- Sits inside the track loop of a toy robot. It holds the outer side plate and carries one end of the cell's cradle.
- Datum: midway between the axles at axle height; x aft, y up.
- Above: a 3 mm cross panel, underside at y 10.5. M2.5 × 12 countersunk screws come down through it at x ±19, 3 mm inside the side plate's inner face.
- Outside: a side plate is glued on. Its waist is 27 mm high, less a 3 mm deep notch in the top edge for the cross panel, so it covers y −13.5 to 10.5 here.
- Cradle: two ears, 6 × 6 mm, between x 18.5 and 24.5 on each side, y −8 to −2. They enter sideways from the body.
- Keep clear: wheels of 17.5 mm radius at x ±43.6, and track cogs whose tips run at y ±14.8.
- A 40 N push on the belly or the plate passes through here.
- The joint is opened for repair.
- Number needed: 2,000 a year.

Repair rules out screws straight into wood, so each screw needs a metal nut inside the piece. A long nut 5 mm across flats measures 5.8 mm over its corners and just hides in 6 mm plywood, which sets the thickness.

The laser cuts the outline and a closed slot for each nut, 5.2 × 4.3 mm. The 2.7 mm screw holes are drilled into the upper edge. The slot starts 6 mm below that edge, so a 12 mm screw through the 3 mm panel has 3 mm in the thread.

The piece is 50 mm long and runs from y −13 to 10.5. That leaves 1.1 mm to the wheels and 1.8 mm to the lower cogs. Notches 6.2 mm high in both ends take the ears with 0.2 mm of play, and their floors carry the cradle. Between nut slot and notch 2 mm of wood remains.

CAD program (CadQuery, mm):

```python
"""Side backing. Screwed up to the cross panel, here called the bridge, with the side plate glued on it; the notches in its ends carry the cradle by the ears."""

import cadquery as cq

BOTH = (1, -1)
UPWARD = (True, False, False)
WHEEL_R, TRACK_T, RIB_H = 17.5, 2, 0.5
AXLE_Z = WHEEL_R + TRACK_T + RIB_H
PLY = 3  # birch plywood of the frame
THICK = 6
THICK_SLOT = 4.3  # the laser cuts no slot narrower than 0.7 of the thick sheet
PLAY = 0.2  # of a tenon in its mortise
M25_HOLE = 2.7
WAIST = 27
BRIDGE_TOP = AXLE_Z + WAIST / 2
BRIDGE_Z = BRIDGE_TOP - PLY
BACKING_W, BACKING_Z = 50, 7
NUT_SEAT = 6  # from a member's edge to a nut's closed slot
SIDE_SCREW_Y = 19
CROSS_Y = 21.5
EAR_Z, EAR_H = 12, 6
FRAME_NUT = (5, 4)


def nut_seat():
    """What a thick member loses for a screw that comes into its edge along +y: a drilled hole, and the nut's closed slot at its end."""
    slot = (
        cq.Workplane("XY", origin=(0, NUT_SEAT, 0))
        .box(FRAME_NUT[0] + PLAY, THICK_SLOT, THICK, centered=UPWARD)
    )
    return (
        cq.Workplane("XZ", origin=(0, 0, THICK / 2))
        .circle(M25_HOLE / 2)
        .extrude(-NUT_SEAT)
        .union(slot)
    )


seat = nut_seat().rotate((0, 0, 0), (0, 0, 1), 180)
notch = (
    cq.Workplane("XY", origin=(0, EAR_Z - AXLE_Z, 0))
    .box(2 * THICK + PLAY, EAR_H + PLAY, THICK, centered=UPWARD)
)
backing = (
    cq.Workplane("XY", origin=(0, BACKING_Z - AXLE_Z, 0))
    .box(BACKING_W, BRIDGE_Z - BACKING_Z, THICK, centered=UPWARD)
    .edges("|Z")
    .fillet(1)
)
for way in BOTH:
    backing = backing.cut(notch.translate((way * (CROSS_Y + THICK / 2), 0, 0)))
    backing = backing.cut(seat.translate((way * SIDE_SCREW_Y, BRIDGE_Z - AXLE_Z, 0)))

result = backing
```
